This part stops a robot's leg from sliding out of the body, yet must free it when raised 4 mm with its two screws slackened. Measured from the body's centre plane and the flat top of the leg's housing, the leg ends in an 11 mm round stub on an axis 23.5 mm below the top, with a groove 8.8 mm in diameter between 10.6 and 12.3 mm from the centre plane; the housing's wall face stands at 12 mm under a top edge rounded to 1 mm, and the top has pilot bores for 2.2 mm tapping screws 18 mm from the centre plane, 6 mm to each side of the axis. A battery holder starts 8.4 mm from the centre plane, the leg pulls outward with up to 17 N when the robot skids sideways, and we need 40,000 a year indoors.

The part has to reach from the housing's top down into a narrow groove, so it is an angle: a foot under the screws and a fork that hangs over the stub. At 40,000 a year a progressive die pierces, notches and bends it from 1 mm DC01 steel, which is then zinc coated.

One millimetre of steel enters the 1.7 mm groove with play. The slot is 9.4 mm wide, so it passes the 8.8 mm neck and catches the 11 mm stub. An outward pull presses the fork against the housing wall, so the 17 N hardly bends it.

The prongs end only 1 mm below the stub's axis. Raised 4 mm, they end 3 mm above it, where the stub is 9.2 mm wide and passes the slot. Longer prongs would need more lift.

The inside bend is 1 mm, to follow the housing's edge. The holes are 2.5 mm for the 2.2 mm screws.

CAD program (CadQuery, mm):

```python
"""Retainer."""

import cadquery as cq

HOUSING_Z = 23.5
RETAINER_W, RETAINER_T, RETAINER_BEND = 20, 1, 1
RETAINER_Y, RETAINER_TOE, RETAINER_DROP = 11.85, 22, 24.5  # outer face of the fork, free edge of the foot, length of the fork
RETAINER_R, FORK_R, FORK_W = 3, 0.8, 9.4  # corner radii of the foot and of the prongs, width of the slot
RETAINER_SCREWS = [(-6, 18), (6, 18)]
SMALL_HOLE = 2.5


def make_retainer():
    """Foot on z = 0; its fork hangs down behind the housing, over the neck of the leg's stub."""
    back = RETAINER_Y - RETAINER_T
    slot = (
        cq.Workplane("XZ")
        .center(0, -HOUSING_Z - FORK_W / 2)
        .slot2D(2 * FORK_W, FORK_W, 90)
        .extrude(-RETAINER_TOE)
    )
    screws = cq.Workplane("XY").pushPoints(RETAINER_SCREWS).circle(SMALL_HOLE / 2).extrude(RETAINER_T)
    return (
        cq.Workplane("YZ")
        .moveTo(back, -RETAINER_DROP)
        .lineTo(RETAINER_Y, -RETAINER_DROP)
        .lineTo(RETAINER_Y, -RETAINER_BEND)
        .tangentArcPoint((RETAINER_Y + RETAINER_BEND, 0), relative=False)
        .lineTo(RETAINER_TOE, 0)
        .lineTo(RETAINER_TOE, RETAINER_T)
        .lineTo(RETAINER_Y + RETAINER_BEND, RETAINER_T)
        .tangentArcPoint((back, -RETAINER_BEND), relative=False)
        .close()
        .extrude(RETAINER_W / 2, both=True)
        .faces(">Y")
        .edges("|Z")
        .fillet(RETAINER_R)
        .cut(slot)
        .faces("<Z")
        .edges("|Y")
        .fillet(FORK_R)
        .cut(screws)
    )


result = make_retainer()
```
